This part closes the bottom of a wood-fired grill's firebox and carries its loose brick lining. Datum: the middle of the cart's top, x along the cart, y to the rear.

- The cart's top is 1,630 x 650 mm. Its 40 mm rails lie along both long edges and across at x = -795, -430, -11, 380 and 795.
- The firebox walls are welded on round the edges.
- The bricks lie flat on top and weigh 63 kg/m². Nothing may stand up under them.
- The cart has 12 mm holes for M6 fixings at x = ±640, y = ±305, reached from below.
- Two 30 mm square tubes, fixed to the cart, pass up through at x = -50 and 756, y = 0. Plates below close the gap round them.
- It runs up to 250 K hotter than the cart and must be free to grow.
- Rain gets in and has to leave. The fire burns around x = -186.
- 300 a year.

Heat, rain and welding to the walls point to 304 sheet. At 2 mm, the longest free span, 379 mm between rails, sees about 17 MPa under the bricks (620 N/m² × 0.379² / 8, on 667 mm³ per metre). It is one flat laser-cut blank of 1,628 x 650 mm with no folds.

Four 6 mm holes take press-in M6 studs, whose heads lie flush under the bricks. In the cart's 12 mm holes each stud can move 3 mm. The studs sit 709 mm from the middle (640 along, 305 across), so this allows only about 249 K: growth at 250 K uses up all the play and leaves nothing for scatter in the holes. Before the floor is made, its stud holes must move 1 mm inwards, to x = ±639. At 250 K the studs then stand 2.2 mm off the middles of the cart's holes, and 0.8 mm is left.

The two tubes get 40 mm square openings with 6 mm corners. The 5 mm left all round is more than the 3.2 mm that the floor grows at x = 756 for 250 K.

A 12 mm drain lies at x = -662, y = 232, under a brick almost half a metre from the fire.

The part in FreeCAD (millimetres):

```python
"""Floor."""

import FreeCAD as App
import Part
from FreeCAD import Vector

SHEET = 2
DEPTH = 650
LEG = 40
LEG_Y = (DEPTH - LEG) / 2
FRONT = -DEPTH / 2
STUD_X = 640
STUD_D = 6
BRICK_L = 229
BOX_X = 814
HEARTH_X = 777
HEARTH_REAR = DEPTH / 2 - 35
SILL = 30
POST_XS = (-50, 756)
FOOT_ROOM = 40


def row(count, pitch, middle=0):
    return [middle + (i - (count - 1) / 2) * pitch for i in range(count)]


HEARTH_FRONT = FRONT + SILL + SHEET  # the brick courses start behind the front wall's 30 mm sill and a 2 mm lip
COURSE_YS = row(5, (HEARTH_FRONT - HEARTH_REAR) / 5, (HEARTH_FRONT + HEARTH_REAR) / 2)

feet = []
for x in POST_XS:
    foot = Part.makeBox(FOOT_ROOM, FOOT_ROOM, SHEET, Vector(x - FOOT_ROOM / 2, -FOOT_ROOM / 2, 0))
    uprights = [e for e in foot.Edges if e.BoundBox.ZLength > SHEET / 2]
    feet.append(foot.makeFillet(6, uprights))

studs = [
    Part.makeCylinder(STUD_D / 2, SHEET, Vector(x, y, 0))
    for x in (-STUD_X, STUD_X)
    for y in (-LEG_Y, LEG_Y)
]

# drain, under a brick far from the fire
drain = Part.makeCylinder(6, SHEET, Vector(BRICK_L / 2 - HEARTH_X, COURSE_YS[0], 0))

floor = Part.makeBox(2 * BOX_X, DEPTH, SHEET, Vector(-BOX_X, FRONT, 0))
floor = floor.cut(feet + studs + [drain])

result = floor
Part.show(result)
```
